A washed-down robot gripper needs a plate, 60 a year and under 0.5 kg, that joins its hanging tray to a single central shaft. From the centre of its underside, four 9 mm posts with M5 threads come up at x ±44.5, y ±67.5 mm and must return to the same place whenever the tray has been off; on top stands a 13 mm shaft, with flats parallel to x, 9.9 mm across over its last 4.5 mm, and an M6 thread 13 mm deep in its end. Four M6 screws with 10 mm heads, on a 50 mm circle at 45° to x, have to pass through on a long key to the wrist above, a 6 mm hose is tied up near x 16, y 71 mm, and a hand on the tray brings 14.3 N m about y.

Aluminium 6061-T6 keeps a plate of this reach at about 0.42 kg; stainless would be near 1.2 kg. It is milled in two set-ups and anodised.

The outline, 116 x 156 mm, covers the posts. The 9 mm thickness comes from the shaft joint: a 4 mm deep socket, 13.1 x 10 mm, keys the flats, and 5 mm stays below it for the M6 screw's head to pull on. Clear of the socket, bending is mild: 14,300 N mm over a section of 134 x 9 mm gives 8 N/mm².

Underneath, the posts enter seats 2 mm deep. One is round, 9.1 mm, and fixes the position. One is a slot, 9.1 x 11 mm, and fixes only the angle. The other two are 11 mm wide, because four close fits would bind on any error in the posts' spacing.

Four 11 mm holes let the wrist screws through, heads included. Two 5.5 mm holes take the hose's tie.

CAD program (build123d, mm):

```python
"""Adapter plate."""

import math
from build123d import *

G18 = 9.73  # pipe thread G1/8
THREADS = {2.5: (0.45, 2.9), 4: (0.7, 4.5), 5: (0.8, 5.5), 6: (1, 6.6), G18: (0.907, 10.2)}
EDGE = 0.3  # broken edges
FIT = 0.05  # play at each side of pilots
FRAME_SCREW = 5
STANDOFF_D = 9
STANDOFF_X = 89
STANDOFF_Y = 135
PLATE_W, PLATE_T, PLATE_R = 116, 9, 8
PLATE_D = 156
SEAT_DEPTH, SEAT_D, SEAT_WIDE = 2, STANDOFF_D + 2 * FIT, 11
FEED_X, TIE_Y, TIE_SPAN = 16, 71, 11  # a cable tie through two holes holds the supply hose
SHAFT_D = 13
SOCKET_W, SOCKET_DEPTH, SOCKET_R = 10, 4, 2.5
SHAFT_SCREW = 6
WRIST_PCD = 50


def grid(x, y):
    return [(i * x / 2, j * y / 2) for j in (-1, 1) for i in (-1, 1)]


def polar(r, angle):
    return r * math.cos(math.radians(angle)), r * math.sin(math.radians(angle))


STANDOFFS = grid(STANDOFF_X, STANDOFF_Y)
TIE_HOLES = [(FEED_X + side * TIE_SPAN / 2, TIE_Y) for side in (-1, 1)]
PLATE_HOLES = STANDOFFS + TIE_HOLES
WRIST_SCREWS = [polar(WRIST_PCD / 2, 45 + 90 * k) for k in range(4)]
KEY_HOLE_D = 11  # each wrist screw goes in through the plate on a straight key
SOCKET = (SHAFT_D + 2 * FIT, SOCKET_W, SOCKET_R)


def level(part, z):
    return part.edges().filter_by(lambda e: abs(e.bounding_box().min.Z - z) < 0.01 and abs(e.bounding_box().max.Z - z) < 0.01)


def standoff_seats():
    with BuildSketch(mode=Mode.PRIVATE) as seats:
        with Locations(STANDOFFS[0]):
            Circle(SEAT_D / 2)
        with Locations(STANDOFFS[2]):
            SlotOverall(SEAT_WIDE, SEAT_D, rotation=90)
        with Locations(*STANDOFFS[1::2]):
            Circle(SEAT_WIDE / 2)
    return seats.sketch


with BuildPart() as plate:
    with BuildSketch():
        RectangleRounded(PLATE_W, PLATE_D, PLATE_R)
    extrude(amount=PLATE_T)
    with BuildSketch(Plane.XY.offset(PLATE_T)):
        RectangleRounded(*SOCKET)
    extrude(amount=-SOCKET_DEPTH, mode=Mode.SUBTRACT)
    extrude(standoff_seats(), amount=SEAT_DEPTH, mode=Mode.SUBTRACT)
    chamfer(level(plate, 0) + level(plate, PLATE_T), EDGE)
    with Locations(*PLATE_HOLES):
        Hole(THREADS[FRAME_SCREW][1] / 2)
    with Locations(*WRIST_SCREWS):
        Hole(KEY_HOLE_D / 2)
    Hole(THREADS[SHAFT_SCREW][1] / 2)

result = plate.part
```
